- Under the water tank of a mopping robot, leads water from tank to pump and from pump to the mop, evenly over its width.
- Datum: x from the centre line, y rearward from the tank's outlet hole, heights down from the tub's flat ABS underside.
- Holes of 2 mm in the tub: from the tank at (86, 0), to the pump at (−89.5, 0), back from the pump at (−89.5, 9).
- Two pegs on the tub, 2 mm across and 2 mm long, at (±60, 4.2).
- The mop's plate lies 4 mm down. Water must fall through its 6 mm holes at x −84, −28, 28 and 84, y 9. A rib on it stands at y −4.5 and ahead.
- The small diaphragm pump delivers in pulses.
- Tap water with some floor cleaner; no leaks for the robot's life.
- 60,000 a year.

Two water paths fit in 4 mm of height if the tub's own underside forms their roof. The rail is thus a flat ABS strip, 183.5 × 15.9 mm and 3.5 mm thick, with two open channels 2 mm deep. ABS welds to the ABS tub. A ridge 0.4 mm high runs round each channel and melts into a closed seam, so neither path can leak into the other.

The suction channel is 2.6 mm wide and the delivery channel 3.6 mm. Four jets leave the latter, each a straight 1 mm hole. Together they have 3.1 mm², a little under half of the channel's 7 mm². In the pump's quick pulses most of the pressure should therefore be lost in the jets and less on the way; how evenly they share the water has to be tested.

Two 2.2 mm holes drop over the tub's pegs and place the rail for welding. They are 2.5 mm deep and taper by 1°. With the channels' 2 mm and 3° they would narrow to 1.99 mm, and the 2 mm long pegs would wedge and stand on the bottom just as the ridges finish melting, which can hold the seam open. At 2.5 mm, 0.5 mm stays free beyond the pegs, and 1 mm of floor is left under the holes. The right hole is 1 mm longer along the rail. The pegs stand 120 mm apart, so a difference of 0.1% between the shrinkage of tub and rail comes to 0.12 mm, and two round holes would have only 0.13 mm of play at the pegs' tips. The rail's sides lean by 10°.

The model, in build123d:

```python
"""Drip rail. Welded under the tub. One channel leads from the tank to the pump; the other feeds four 1 mm jets, whose equal resistance shares out each pulse of the pump.
Origin: on the centre line, 78 mm ahead of the tank's outlet hole and 10 mm below the tub's underside; y points rearward and z up."""

import math
from build123d import *

DRAFT = 1
WALL = 2
SIDES = (1, -1)  # left, right
FLOOR = 10
DIRECTOR = 0.4  # energy directors; the welded pieces are drawn standing on them, before they melt
PUMP_AT = (-89.5, 82.5)
BARB_PITCH = 9
PICKUP_X = 86
DRIP_X = (-84, -28, 28, 84)
MOP_Z = 4
PLANES = {"x": Plane.YZ, "y": Plane.XZ, "z": Plane.XY}


def polar(r, angle, at=(0, 0)):
    return (at[0] + r * math.cos(math.radians(angle)), at[1] + r * math.sin(math.radians(angle)))


def bearing_of(a, b):
    return math.degrees(math.atan2(b[1] - a[1], b[0] - a[0]))


def both(points):
    return [(side * x, y) for side in SIDES for x, y in points]


def rect(x0, x1, y0, y1, r=0):
    with BuildSketch() as s:
        with Locations(((x0 + x1) / 2, (y0 + y1) / 2)):
            RectangleRounded(abs(x1 - x0), abs(y1 - y0), r) if r else Rectangle(abs(x1 - x0), abs(y1 - y0))
    return s.sketch


def disc(d, at=(0, 0)):
    with BuildSketch() as s:
        with Locations(at):
            Circle(d / 2)
    return s.sketch


def lobes(*circles):
    """The outline that a belt would take round circles (centre, radius), given anticlockwise."""
    ring = list(zip(circles, [*circles[1:], circles[0]]))
    normals = [bearing_of(a, b) - math.degrees(math.acos((ra - rb) / math.dist(a, b))) for (a, ra), (b, rb) in ring]
    edges = []
    for ((a, ra), (b, rb)), n, following in zip(ring, normals, [*normals[1:], normals[0]]):
        turn = (following - n) % 360
        edges += [Edge.make_line(polar(ra, n, a), polar(rb, n, b)), Edge.make_three_point_arc(*(polar(rb, n + turn * k / 2, b) for k in range(3)))]
    return Sketch([Face(Wire(edges))])


def slot(a, b, d):
    return lobes((a, d / 2), (b, d / 2))


def prism(sketches, start, end, draft=DRAFT, along="z"):
    """Sketches extruded along an axis from start to end, narrowing by the draft as they go."""
    way = -1 if along == "y" else 1
    base, run, solids = PLANES[along].offset(way * start), PLANES[along].z_dir * way * (end - start), []
    for sketch in sketches if isinstance(sketches, list) else [sketches]:
        for face in sketch.faces():
            solid = Solid.extrude(base * face, run)
            if draft:
                flanks = [f for f in solid.faces() if abs(f.normal_at().dot(base.z_dir)) < 0.5]
                solid = solid.draft(flanks, Plane(base.origin, z_dir=run), draft)
            solids.append(solid)
    return solids


def pad(sketches, start, end, draft=DRAFT, along="z"):
    add(prism(sketches, start, end, draft, along))


def pocket(sketches, start, end, draft=DRAFT, along="z"):
    cut(prism(sketches, start, end, draft, along))


def cut(solids):
    add(solids, mode=Mode.SUBTRACT)


def discs(d, points):
    return [disc(d, at) for at in points]


PUMP_BARBS = [(PUMP_AT[0], PUMP_AT[1] + side * BARB_PITCH / 2) for side in (-1, 1)]  # in, out
DRIPS = [(x, PUMP_BARBS[1][1]) for x in DRIP_X]


def rail_pegs():
    return both([(60, PUMP_AT[1] - 0.3)])


def directors(sketches, face, tip, along="z"):
    """Ridges of 80 degrees on strips 0.9 wide."""
    return prism(sketches, face, tip, 40, along)


inlet, outlet = PUMP_BARBS
channels, face = [(inlet, (PICKUP_X, inlet[1]), 2.6), (outlet, DRIPS[-1], 3.6)], FLOOR - DIRECTOR
with BuildPart() as p:
    pad(rect(inlet[0] - 4, PICKUP_X + 4, inlet[1] - 3.2, outlet[1] + 3.7, 4), face, MOP_Z + WALL + 0.1, 10)
    add(directors([slot(a, b, w + 2.2) - slot(a, b, w + 0.4) for a, b, w in channels], face, FLOOR))
    pocket([slot(*channel) for channel in channels], face, face - WALL, 3)
    # holes 0.5 deeper than the pegs are long; the right one is longer too, for differences in shrinkage
    left, (x, y) = rail_pegs()
    pocket([disc(2.2, left), slot((x - 0.5, y), (x + 0.5, y), 2.2)], face, face - WALL - 0.5)
    pocket(discs(1, DRIPS), MOP_Z, face, 0)

result = p.part
```
